A rubber flap closes the gap under the rear wall of a sweeper's brush chamber. Your part holds that flap to the wall.

The flap is 680 mm long and 4 mm thick, and its top edge is 75 mm above the road. The steel wall behind it ends 52 mm above the road. Three M6 threads sit in the wall, 64 mm up: one on the centreline and one 300 mm to each side. The rubber must be gripped along its whole length, or litter works in behind it.

Grit, water and road salt reach it all the time, and mechanics take it off whenever the flap is worn. We build 100 machines a year, with one each.

Screws alone would pull the rubber in at three points and let it gape between them. A steel strip over the full 680 mm spreads their grip. It is laser-cut from 3 mm S235 and zinc plated, because it is handled often and lives in salt spray.

The height comes from the wall. The top is level with the rubber at 75 mm. The bottom is at 53, just above the wall's lower edge, so the clamped rubber has steel behind it everywhere and bends freely below. That makes 22 mm, with the screw line exactly in the middle.

The three 6.6 mm holes leave 7.7 mm of steel above and below. Because everything is symmetrical, the strip fits either way up and either way round. The corners have a 3 mm radius for the mechanic's hands.

The model, in FreeCAD:

```python
"""Flap strip."""

import FreeCAD as App
import Part
from FreeCAD import Vector

SHEET_T = 3
SKIRT_TOP = 75
SKIRT_SCREW_Z = 64
FLAP_L = 680
GATE_W = 270
CLEAR = {3: 3.4, 4: 4.5, 5: 5.5, 6: 6.6, 8: 9, 10: 11, 12: 13, 14: 15, 16: 17}  # clearance holes


def flap_screws(length=FLAP_L, y=0):
    count = 2 + (length > GATE_W)
    return [(y + (length - 80) * (k / (count - 1) - 0.5), SKIRT_SCREW_Z) for k in range(count)]


length = FLAP_L
t = SHEET_T
width = 2 * (SKIRT_TOP - SKIRT_SCREW_Z)

part = Part.makeBox(length, width, t, Vector(-length / 2, SKIRT_TOP - width, 0))
corners = [e for e in part.Edges if e.BoundBox.ZLength > t / 2]
part = part.makeFillet(3, corners)

holes = [Part.makeCylinder(CLEAR[6] / 2, t + 2, Vector(x, y, -1)) for x, y in flap_screws(length)]
result = part.cut(holes)
Part.show(result)
```
